Five axes of one machine need the same housing between a stepper motor and a shaft. Take z from the flat seat it is screwed to, toward the motor.

- Seat: a 15 mm recess, 2 deep, and four M4 threads at (±16.5, ±5).
- Two bearings 6 x 15 x 5, from z -2 to 8; a ring with thread M20 x 1 clamps them and fills z 8 to 14, with up to 1 mm of travel toward them.
- The shaft ends in a 5 mm stub at z 26.9.
- Coupling, 16 mm across, from z 19 to 39. Its clamp screws lie 5.2 off the axis at z 23 and 35 and are tightened from the side. Of two opposite sides, one is always free.
- Motor: 42 mm square, 22 mm pilot, shaft 22 long. It has through holes on a 31 mm square, not threads: four M3 screws pass through it from behind and reach 5 mm into threads in the housing.

Thrust toward the motor reaches 130 N, torque 0.6 N·m. 60 a year.

Shaft and motor must share an axis, so everything is bored on one line through a solid block of 6061-T6. At 60 a year, milling suits it.

The length comes from the shafts. The stub ends at 26.9; with about 1 mm of air the motor shaft starts at 28, which puts the motor's face at 50. The block is 46 mm square, 2 mm more than the motor on each side.

From the seat, a 15 mm bore takes the bearings. The 2 mm that stand out of it enter the seat's recess and centre the head. Above follow the M20 x 1 thread and a 22 mm bore, which is both motor pilot and room for the coupling.

The M4 heads are sunk 36 mm, so short screws clamp 14 mm of metal; 2.5 mm of wall remains beside the bore. Two 6.5 mm key holes on each of two opposite sides reach the coupling's screws.

The part in CadQuery (millimetres):

```python
"""Drive head."""

import cadquery as cq

SIDES = (-1, 1)


def grid(xs, ys):
    return [(x, y) for x in xs for y in ys]


def both(half, middle=0):
    return (middle - half, middle + half)


PITCH = {2.5: 0.45, 3: 0.5, 4: 0.7, 5: 0.8, 6: 1.0, 8: 1.25}
CLEAR = {2.5: 2.9, 3: 3.4, 4: 4.5, 5: 5.5, 6: 6.6, 8: 9.0}
COUNTERBORE = {3: (6, 3.2), 4: (7.5, 4.4), 5: (9.5, 5.4), 6: (11, 6.4)}
LEAD_IN = 0.4
BEARING_D = 15
BEARING_W = 5
LOCK_RING_D = 20
LOCK_RING_PITCH = 1
LOCK_RING_L = 6
HEAD = 46
HEAD_L = 50
HEAD_PILOT = 2
HEAD_GRIP = 14
BEARINGS_TOP = 2 * BEARING_W - HEAD_PILOT
HEAD_SCREWS = grid(both(16.5), both(5))
MOTOR_PILOT = 22
MOTOR_SCREWS = grid(both(15.5), both(15.5))
COUPLING_L = 20
COUPLING_Z = 19
COUPLING_SCREWS = grid([5.2], both(6, COUPLING_L / 2))

mouth = BEARINGS_TOP + LOCK_RING_L
thread_end = mouth - (LOCK_RING_L - 1)
thread_drill_end = thread_end - 1.5 * LOCK_RING_PITCH
thread_drill_d = LOCK_RING_D - LOCK_RING_PITCH

# bearing seat, lock ring thread and motor pilot
bore = (
    cq.Workplane("XZ")
    .polyline([
        (0, 0),
        (BEARING_D / 2 + LEAD_IN, 0),
        (BEARING_D / 2, LEAD_IN),
        (BEARING_D / 2, thread_drill_end),
        (thread_drill_d / 2, thread_drill_end),
        (thread_drill_d / 2, thread_end),
        (LOCK_RING_D / 2, thread_end),
        (LOCK_RING_D / 2, mouth),
        (MOTOR_PILOT / 2, mouth),
        (MOTOR_PILOT / 2, HEAD_L - LEAD_IN),
        (MOTOR_PILOT / 2 + LEAD_IN, HEAD_L),
        (0, HEAD_L),
    ])
    .close()
    .revolve(360, (0, 0), (0, 1))
)

part = (
    cq.Workplane("XY")
    .rect(HEAD, HEAD)
    .extrude(HEAD_L)
    .edges("|Z")
    .fillet(2)
    .cut(bore)
)

part = (
    part.faces(">Z")
    .workplane(origin=(0, 0, HEAD_L))
    .pushPoints(HEAD_SCREWS)
    .cboreHole(CLEAR[4], COUNTERBORE[4][0], HEAD_L - HEAD_GRIP)
)

# blind threads, drilled three pitches deeper
part = (
    part.faces(">Z")
    .workplane(origin=(0, 0, HEAD_L))
    .pushPoints(MOTOR_SCREWS)
    .cboreHole(3 - PITCH[3], 3, 7, depth=7 + 3 * PITCH[3])
)

for side in SIDES:
    # key holes for the coupling's screws
    keys = (
        cq.Workplane("XZ", origin=(0, side * HEAD / 2, COUPLING_Z))
        .pushPoints([(side * x, z) for x, z in COUPLING_SCREWS])
        .circle(6.5 / 2)
        .extrude(side * (HEAD / 2 - 4))
    )
    part = part.cut(keys)

result = part
```
